Driven gear at the back of a robot's forearm, on the hollow shaft that rolls the wrist. Distances run forward from the inner face of the motor plate.
- Pinion: module 1.5, 32 teeth, 60 from this gear's axis, toothed from 7 to 23. The stage reduces 1.5:1.
- Ball bearing 25 × 37 × 7 in the plate, starting at its inner face and running back.
- Shaft seal 38 × 52 × 7 in the casting's wall, between 44 and 52, runs on this part.
- Shaft: tube 25 outside, 19 inside. It ends at 18 and has a flat from 26 to 38 for a set screw.
- A 16 mm cable liner passes through the middle.
- 5.6 N m peak, 3,600 rpm, both ways, in oil.
- 20 a year.

The ratio and centre distance fix 48 teeth on a 72 pitch circle. At 14 wide, the teeth lie inside the pinion's length with 1 spare at each end. The load is light: 5.6 / 0.036 = 156 N, about 20 MPa at the root. 42CrMo4 is there for wear and for the seal's track.

Gear, seal track and bearing journal are turned as one piece and then hobbed, so they share one axis. The 38 hub runs forward through the seal to 58, with a tapered lead that spares the lip. Its surface speed is π × 0.038 × 60 = 7 m/s, which a nitrile lip bears on a hard, smooth track. Above 4 m/s that means 55 HRC, which 42CrMo4 does not have as turned, and turning marks would pump oil past the lip in one direction. So the track must be induction hardened to 55 HRC and plunge ground to 38 before the gear is fitted. To the rear, a 28.4 shoulder locates the bearing on a 25 journal.

The shaft presses into the hub with 0.03 of interference, and an M5 set screw at 32 bears on its flat. Behind the shaft the bore narrows to 19, level with the tube, so the liner slides through without a step.

The part in build123d (millimetres):

```python
"""A4 gear, which rolls the wrist. The origin is on the front face of the teeth, 22 forward of the motor plate's inner face, and z runs back."""

import math
from build123d import *

CABLE_TUBE_D = 50
ARM_FRONT, ARM_BACK = -516, 130
A4_GEAR_Y = 108
A4_WALL_Y = (72, 86)                    # the wall that closes the A4 gearcase
SPUR = {"A1": (2, 24, 91, 20), "A2": (2, 22, 44, 20), "A4": (1.5, 32, 48, 14)}     # module, pinion, wheel, width
BACKLASH = 0.1
SHAFT_SEALS = {"A1": (CABLE_TUBE_D, 65, 8), "A4": (38, 52, 7)}      # DIN 3760
X, Y, Z = Vector(1, 0, 0), Vector(0, 1, 0), Vector(0, 0, 1)
BELOW = (Align.CENTER, Align.CENTER, Align.MAX)
CUT = Mode.SUBTRACT


def at(point, way=Z):
    """A place on a face that looks along way."""
    return Plane(origin=point, x_dir=Y if abs(Vector(way).X) > 0.9 else X, z_dir=way).location


def polar(radius, angle):
    return radius * math.cos(math.radians(angle)), radius * math.sin(math.radians(angle))


def outline(points, radius=0, only=None):
    """A polygon; radius rounds all its corners, or only the numbered ones."""
    with BuildSketch(mode=Mode.PRIVATE) as sketch:
        area = sum(a[0] * b[1] - a[1] * b[0] for a, b in zip(points, [*points[1:], points[0]]))
        Polygon(*(points if area > 0 else points[::-1]), align=None)
        if radius:
            fillet([v for v in sketch.vertices() if only is None or any(math.dist((v.X, v.Y), points[k]) < 1e-4 for k in only)], radius)
    return sketch.sketch


def pad(sketch, place, height, mode=Mode.ADD, taper=0):
    """Extrudes a sketch from a place."""
    extrude(place * sketch, height, dir=Plane(place).z_dir, taper=taper, mode=mode)


def turned(profile, place=Pos(), mode=Mode.ADD):
    """Revolves points (radius, height) about the place's z."""
    plane = Plane(place)
    revolve(place * Plane.XZ.location * outline(profile), Axis(plane.origin, plane.z_dir), mode=mode)


def holes(places, diameter, depth):
    with Locations(*places):
        Cylinder(diameter / 2, depth, align=BELOW, mode=CUT)


def seat(place, diameter, depth, lead=0.5):
    """A bore with a lead-in."""
    r = diameter / 2
    turned([(0, 0), (r + lead, 0), (r, -lead), (r, -depth), (0, -depth)], place, CUT)


def flank(module, teeth, backlash):
    """One side of an involute tooth from root to tip, as radius and angle."""
    pitch, pressure = module * teeth / 2, math.radians(20)
    base, root, tip = pitch * math.cos(pressure), pitch - 1.25 * module, pitch + module
    half = (math.pi * module / 2 - backlash) / (2 * pitch) + math.tan(pressure) - pressure
    low = max(base, root + 0.3 * module)
    radii = [low + (tip - low) * (k / 4) ** 1.3 for k in range(5)]
    points = [(r, math.degrees(half - math.tan(roll := math.acos(base / r)) + roll)) for r in radii]
    return [(root, points[0][1] + math.degrees(min(teeth / 180, 0.25) * module / root)), *points]


def toothed(module, teeth):
    """A spur gear's outline, with a tooth on +x."""
    side, edges = flank(module, teeth, BACKLASH), []
    for k in range(teeth):
        mid = 360 * k / teeth
        up, down = [Vector(polar(r, mid - a)) for r, a in side], [Vector(polar(r, mid + a)) for r, a in side[::-1]]
        following = Vector(polar(side[0][0], mid + 360 / teeth - side[0][1]))
        edges += [Edge.make_line(*up[:2]), Edge.make_spline(up[1:]), Edge.make_three_point_arc(up[-1], polar(side[-1][0], mid), down[0]),
                  Edge.make_spline(down[:-1]), Edge.make_line(*down[-2:]), Edge.make_line(down[-1], following)]
    return Sketch([Face(Wire(edges))])


A4_SHAFT = (25, 19)
A4_SHAFT_Y = (ARM_FRONT + 40, A4_GEAR_Y + 4)
A4_GRIP = 0.03
A4_GEAR_HUB = (SHAFT_SEALS["A4"][0], A4_WALL_Y[0] - A4_GEAR_Y)
A4_GEAR_SCREW = -10
A4_JOURNAL = (ARM_BACK - A4_GEAR_Y, ARM_BACK - A4_GEAR_Y + 8)

module, _, teeth, width = SPUR["A4"]
hub, end = A4_GEAR_HUB
low, high = A4_JOURNAL
with BuildPart() as gear:
    pad(toothed(module, teeth), Pos(), width)
    turned([(0, end), (hub / 2 - 1, end), (hub / 2, end + 2), (hub / 2, width), (14.2, width), (14.2, low), (12.5, low), (12.5, high - 0.5), (12, high), (0, high)])
    holes([Pos(0, 0, high)], A4_SHAFT[1], high - end)
    seat(at((0, 0, end), -Z), A4_SHAFT[0] - A4_GRIP, A4_SHAFT_Y[1] - A4_GEAR_Y - end + 1)
    holes([at((0, -hub / 2, A4_GEAR_SCREW), -Y)], 5, hub / 2)

result = gear.part
```
